Each powered joint of a walking exoskeleton has a metal stop at both ends of its travel. A cushion beside each stop is to soften the last degrees before metal meets metal. One cushion must suit both places.

- Place one: a pocket 3.8 mm deep in an aluminium frame, 32 mm across. Its floor is flat for a little over 6 mm, and the pocket opens out beyond both ends. A crank's flank, 19 mm wide, closes flat over it, at a lever of 30 mm about the joint's axis.
- Place two: a ledge 32 mm across and flat for 8 mm, with a relief beyond one end. A steel foot, 3 mm thick, comes down on it and stops 3.8 mm above.
- The cushion should start to work about two degrees before the crank lands.
- The metal stops take the full load; the cushion only slows the parts.
- Grease from the screw and bearings gets everywhere.
- Eight per machine, 800 a year.

Two degrees at a lever of 30 mm are about 1 mm of travel. I let the pad stand 1.2 mm proud of its 3.8 mm pocket, which makes it 5 mm thick and gives 2.3 degrees.

Rubber doesn't lose volume when squeezed, so it needs somewhere to go. The pad is 7 mm long, about as long as the flat floor, and the pocket opens out beyond its ends. Across, it takes 18 of the 32 mm. So it can bulge on all sides. At the stop it is compressed by 24 %, and from there the metal carries the load.

NBR stands the grease. At 90 Shore A it is hard enough to resist in so short a travel. A plain block with 1 mm corner radii can be cut from 5 mm sheet, has no right or wrong way round, and serves both places.

The part in build123d (millimetres):

```python
"""Stop pad."""

import math
from functools import cache
from build123d import *

ADD = Mode.ADD
UP = (0, 0, 1)
STOP_PAD = (7, 18, 5)


def shape(corners):
    """A sketch through the corners, rounded where they name a radius."""
    runs = []
    for before, here, after in zip(corners[-1:] + corners[:-1], corners, corners[1:] + corners[:1]):
        p = Vector(*here[:2])
        if len(here) == 2:
            runs.append([p])
            continue
        a, b = (Vector(*before[:2]) - p).normalized(), (Vector(*after[:2]) - p).normalized()
        half = math.acos(a.dot(b)) / 2
        reach = here[2] / math.tan(half)
        runs.append([p + a * reach, p + (a + b).normalized() * here[2] * (1 / math.sin(half) - 1), p + b * reach])
    with BuildSketch() as sketch:
        with BuildLine():
            for run, following in zip(runs, runs[1:] + runs[:1]):
                if len(run) == 3:
                    ThreePointArc(*run)
                if (following[0] - run[-1]).length > 1e-6:
                    Line(run[-1], following[0])
        make_face()
    return sketch.sketch


def box(a0, a1, b0, b1, *radius):
    return shape([(a0, b0, *radius), (a1, b0, *radius), (a1, b1, *radius), (a0, b1, *radius)])


def plan(sketch, z0, z1, mode=ADD):
    """Extrudes a sketch of (x, y) from z0 to z1."""
    extrude(Plane.XY.offset(z0) * sketch, z1 - z0, dir=UP, mode=mode)


@cache
def make_stop_pad():
    """90 Shore A. Bonded in the frame, it cushions the last two degrees before each stop."""
    long, wide, thick = STOP_PAD
    with BuildPart() as pad:
        plan(box(-long / 2, long / 2, -wide / 2, wide / 2, 1), 0, thick)
    return pad.part


result = make_stop_pad()
```
